Three motor leads, each 2.3 mm across, lie side by side along the top of a quadcopter's aluminium arm and need protection from grass, knocks and the edges of open windows in the arm. The arm is 12 mm wide with a flat top, and 84 mm of it is free between the body and the sleeve at the motor. The cover has to come off with the leads still soldered when the arm is changed. It should add little mass. Four go on each aircraft, 2,000 a year.

The windows lie right under the leads, so a cover open at the bottom would leave the wires on metal edges. I use a closed duct, which also stays on the leads when it is peeled off the arm.

It is extruded PVC sawn to 75 mm, which leaves 9 mm of the free length for the leads to start their bend. The section is 9.4 x 4.6 with 1 mm walls. Inside, 7.4 x 2.6 takes three leads, 6.9 together, with 0.5 to spare across and 0.3 in height, enough to thread them before soldering. The flat base sits within the arm's width and is taped over its full face. Three of the arm's windows lie under it, up to 7 wide, so the tape grips metal on about half of that face, 357 of 705 mm², and beside the widest window on only 1.2 mm each side. The upper corners are rounded to 2.2, so grass slides off.

The model, in OpenSCAD:

```openscad
// Lead cover. An extruded duct for three motor leads, taped on the arm; it runs along z.

$fn = 96;

COVER_L = 75;
COVER_W = 9.4;
COVER_H = 4.6;
COVER_WALL = 1;
COVER_R = 2.2;

module rounded_rectangle(w, h, r) {
    offset(r = r)
        square([w - 2 * r, h - 2 * r], center = true);
}

module outline() {
    hull() {
        translate([-COVER_W / 2, 0])
            square([COVER_W, COVER_H - COVER_R]);
        for (side = [-1, 1])
            translate([side * (COVER_W / 2 - COVER_R), COVER_H - COVER_R])
                circle(r = COVER_R);
    }
}

module section() {
    difference() {
        outline();
        translate([0, COVER_H / 2])
            rounded_rectangle(COVER_W - 2 * COVER_WALL, COVER_H - 2 * COVER_WALL, COVER_R - COVER_WALL);
    }
}

linear_extrude(height = COVER_L)
    section();
```
